On the roof of a cabinet, warm air leaves under a drip tray of 2 mm steel sheet. The tray rests on two side walls, and both ends between them are open. At each open end the tray needs a stiffener.

- The stiffener lies against the tray's underside, between the walls' inward flanges. These are 3 mm thick and 458 mm apart.
- The tray has two 5.5 mm holes there for M5 screws from above, 80 mm either side of its middle and 12 mm from the ends of the walls.
- The roof below has vent slots 10 mm wide; a dropped nut could fall on live parts.
- Air flows out right beneath, at up to about 57 °C, so the part should take little height.
- It has no working load. It should keep the sheet from giving under a hand.
- Two per cabinet, 80 a year.

A flat strip is enough here: 450 x 24 mm, laser cut from 3 mm DC01 and powder coated. It has no fold, because a flange would hang down into the air outlet.

At 3 mm it is as thick as the walls' flanges and takes no more height than they do. It leaves 4 mm to each of them. The width of 24 mm puts the screws in the middle and the outer edge level with the ends of the walls.

Two holes, 160 mm apart, are tapped M5. The thread has 3 / 0.8 = 3.75 turns and replaces nuts that could drop into the vent slots.

The strip works between its screws, in the middle of the span, where a hand bends the tray most. There the second moment of a 24 mm width rises from 24 x 2³ / 12 = 16 mm⁴ to 16 + 54 = 70 mm⁴.

The part in build123d (millimetres):

```python
"""Hood bar. Stiffens the cap between the walls, over each open end."""

from build123d import *

FRAME_T = 3
HOOD_SCREW_PITCH = 160
HOOD_BAR_L, HOOD_BAR_W = 450, 24
CUT = Mode.SUBTRACT


def plane_at(axis, at):
    return {"x": Plane.YZ.offset(at), "y": Plane.XZ.offset(-at), "z": Plane.XY.offset(at)}[axis]


def pull(sketch, axis, start, end, mode):
    extrude(sketch, amount=end - start, dir=tuple(float(axis == a) for a in "xyz"), mode=mode)


def pads(axis, start, end, size, at=((0, 0),), r=0, mode=Mode.ADD):
    with BuildSketch(plane_at(axis, start)) as sketch:
        with Locations(*at):
            if r:
                RectangleRounded(*size, r)
            else:
                Rectangle(*size)
    pull(sketch.sketch, axis, start, end, mode)


def bosses(axis, start, end, d, at=((0, 0),), mode=Mode.ADD):
    with BuildSketch(plane_at(axis, start)) as sketch:
        with Locations(*at):
            Circle(d / 2)
    pull(sketch.sketch, axis, start, end, mode)


def holes(axis, start, end, d, at=((0, 0),)):
    bosses(axis, start, end, d, at, CUT)


def about(size, middle=0):
    return middle - size / 2, middle + size / 2


with BuildPart() as bar:
    pads("z", -FRAME_T, 0, (HOOD_BAR_L, HOOD_BAR_W), r=2)
    holes("z", -FRAME_T, 0, 5, [(x, 0) for x in about(HOOD_SCREW_PITCH)])

result = bar.part
```
